At the rear of a robot's counterbalance cylinder, this piece joins the cylinder tube to a fixed pivot pin and passes on its pull of up to 27 kN, while the cylinder rocks through about 26°. The pin is 45 mm across, with 96.6 mm between its collar and its cap, and turns in two bushes, 50 mm outside and 40 mm long. Square to it, the tube ends 100 mm from the pin's axis in a 79.9 mm spigot 12 mm long, with an 82 mm shoulder behind. Air behind the piston must breathe through an M12 x 1.5 plug, and a guard strap stands on two M6 screws, 22 mm apart across the tube's axis, 76 mm from the pin and 48 mm above the tube's axis. It works in spray and grit; we build 900 robots a year.

The tube has to be joined for good and without a leak, so the head is mild steel, which welds well. It is milled to 96 mm square from 100 mm square bar, and 96 mm also fills the 96.6 mm between collar and cap with a little play.

The rear end is rounded about the pin, so it can rock close to its bracket. A 50 mm bore takes both bushes, which share the load at 27,000 / (45 x 80) = 7.5 MPa. Beside the bore 46 x 96 mm of steel remain, at about 6 MPa.

An 80 mm seat, 12 mm deep, centres the tube before welding and takes the shoulder on the head's face.

The breather is screwed in from the side, 74 mm from the pin, clear of the bushes. Its drilling meets an 8 mm hole from the bottom of the tube's seat, so air can come and go. The strap's two threads are in the top face.

The model, in CadQuery:

```python
"""Cylinder head. The origin is where the axes of pin and tube cross; X runs towards the tube, Y up and Z along the pin."""

import math
import cadquery as cq

LEAD_IN = 0.5
PITCH = {3: 0.5, 4: 0.7, 5: 0.8, 6: 1, 8: 1.25, 10: 1.5, 12: 1.75, 14: 2, 16: 2, 20: 2.5, 24: 2}
FINE = 1.5  # pitch of the oil ports, DIN 3852-1
TUBE_X = (112, 400)
BLOCK_HALF = 48
TUBE_SEAT = 80
TUBE_ENDS = (100, 414)
BUSH45 = (45, 50, 40)


def spin(corners, plane, origin):
    """Revolves a half section of (radius, height) about the local Y axis of a work plane."""
    return cq.Workplane(plane, origin=origin).polyline(corners).close().revolve(360, (0, 0, 0), (0, 1, 0))


def seat(plane, origin, d, depth):
    """A round bore with a lead-in at its mouth."""
    r = d / 2
    return spin([(0, 0.5), (0, -depth), (r, -depth), (r, -LEAD_IN), (r + LEAD_IN, 0), (r + LEAD_IN, 0.5)], plane, origin)


def drilled(plane, origin, d, depth, tap=0, pitch=0, point=140):
    """A drilled hole; tap: length of thread; point: the drill's angle."""
    core = d - pitch if tap else d
    wall = [(d / 2, -tap), (core / 2, -tap)] if tap else []
    tip = depth + core / 2 / math.tan(math.radians(point / 2))
    return spin([(0, 1), (d / 2, 1), *wall, (core / 2, -depth), (0, -tip)], plane, origin)


head = (
    cq.Workplane("XY")
    .box(TUBE_X[0] + BLOCK_HALF, 2 * BLOCK_HALF, 2 * BLOCK_HALF)
    .translate(((TUBE_X[0] - BLOCK_HALF) / 2, 0, 0))
    .edges("|Z and <X")
    .fillet(BLOCK_HALF - 0.5)
)

# pin bush, breather, tube seat and the passage between them
head = (
    head.cut(seat("XZ", (0, 0, BLOCK_HALF), BUSH45[1], 2 * BLOCK_HALF + 1))
    .cut(drilled("XZ", (74, 0, BLOCK_HALF), 12, BLOCK_HALF + 4, tap=16, pitch=FINE))
    .cut(seat("YX", (TUBE_X[0], 0, 0), TUBE_SEAT, TUBE_X[0] - TUBE_ENDS[0]))
    .cut(drilled("YX", (TUBE_ENDS[0], 0, 0), 8, 26))
)

# guard feet
for z in (-11, 11):
    head = head.cut(drilled("XY", (76, BLOCK_HALF, z), 6, 14 + 3 * PITCH[6], tap=14, pitch=PITCH[6]))

result = head
```
